Each side rail of a hand truck is an open aluminium channel. At its foot, two M8 bolts clamp the nose plate's cast cheek across the channel's open side. This part fills the channel there, so that the bolts can be tightened hard.

- The channel is 30.5 mm deep, front to back. From its web to the cheek is 23 mm.
- Heights are from the nose plate's underside: bolts at 24 and 92 mm, both 4 mm behind the channel's middle.
- The channel is free from 8 to 320 mm.
- Each bolt clamps with 10 kN. It presses on the cheek over a face 12 mm across at the lower bolt and 13 mm at the upper.
- The cheek is a casting, 6 mm thick at the lower bolt and 5 mm at the upper, and must not dish.
- It stays outdoors, against aluminium, and every gram counts.
- 40,000 a year, left and right together.

The clamp force has to cross a 23 mm gap right beside each bolt, or the cast cheek bends into the hollow. The section is the same all the way up, so it is a 6061-T6 extrusion, sawn, drilled and anodised.

It is a channel 23 mm wide and 29 mm deep with 2 mm walls, which leaves 1.5 mm to slide it into the rail. Two 2 mm ribs cross it, 10 mm apart, one on each side of the 8.5 mm bolt holes. If only the 12 mm under the smaller face carries the clamp, the ribs see 10,000 / (2 × 2 × 12) = 208 MPa, under the alloy's yield of about 240.

A solid bar would do the same job but weigh about 115 g more a side. The section is symmetrical across its width, so one part fits both rails. It is 102 mm long and runs from the rail's foot to 110 mm, where the cheek ends, and weighs about 62 g. A bar up to 253 mm would weigh about 90 g more for next to nothing: nothing is clamped above the cheek, and with 1.5 mm of play the bar would hardly stiffen the rail there.

The model, in FreeCAD:

```python
"""Reinforcement."""

import FreeCAD as App
import Part
from FreeCAD import Vector

M8_HOLE = 8.5
RAIL_IN = 125
RAIL_OUT = 152
RAIL_DEEP = 36
RAIL_FOOT = 8
CROSS_DEEP = 30
WEB = 4
RAIL_MID = RAIL_DEEP / 2
WEB_X = RAIL_OUT - WEB
DOUBLER_TOP = 110  # level with the top of the cheek; nothing is clamped above it
NOSE_BOLT_Z = (24, 92)
EXTENDER_Y = 22


def bolt_at(z):
    return EXTENDER_Y if z in NOSE_BOLT_Z else RAIL_MID, z  # distance back from the rail's front, and height; the nose bolts lie 4 behind the channel's middle


DOUBLER_W, DOUBLER_DEEP, DOUBLER_WALL, DOUBLER_R = WEB_X - RAIL_IN, CROSS_DEEP - 1, 2, 0.5
DOUBLER_RIB_PITCH = 12


def reinforcement_bar():
    """A channel with a rib close on each side of the nose bolts, so that their nuts cannot dish the cast cheek."""
    length = DOUBLER_TOP - RAIL_FOOT

    def bar(width, depth, y):
        return Part.makeBox(width, depth, length, Vector(-width / 2, y - depth / 2, RAIL_FOOT))

    channel = bar(DOUBLER_W - 2 * DOUBLER_WALL, DOUBLER_DEEP, DOUBLER_WALL)
    ribs = [
        bar(DOUBLER_W - DOUBLER_WALL, DOUBLER_WALL, EXTENDER_Y - RAIL_MID + side * DOUBLER_RIB_PITCH / 2)
        for side in (-1, 1)
    ]
    body = bar(DOUBLER_W, DOUBLER_DEEP, 0).cut(channel).multiFuse(ribs).removeSplitter()
    upright = [e for e in body.Edges if e.BoundBox.ZLength > length / 2]
    return body.makeFillet(DOUBLER_R, upright)


bolt_holes = [
    Part.makeCylinder(
        M8_HOLE / 2,
        2 * DOUBLER_W,
        Vector(-DOUBLER_W, bolt_at(z)[0] - RAIL_MID, z),
        Vector(1, 0, 0),
    )
    for z in NOSE_BOLT_Z
]

result = reinforcement_bar().cut(bolt_holes)
Part.show(result)
```
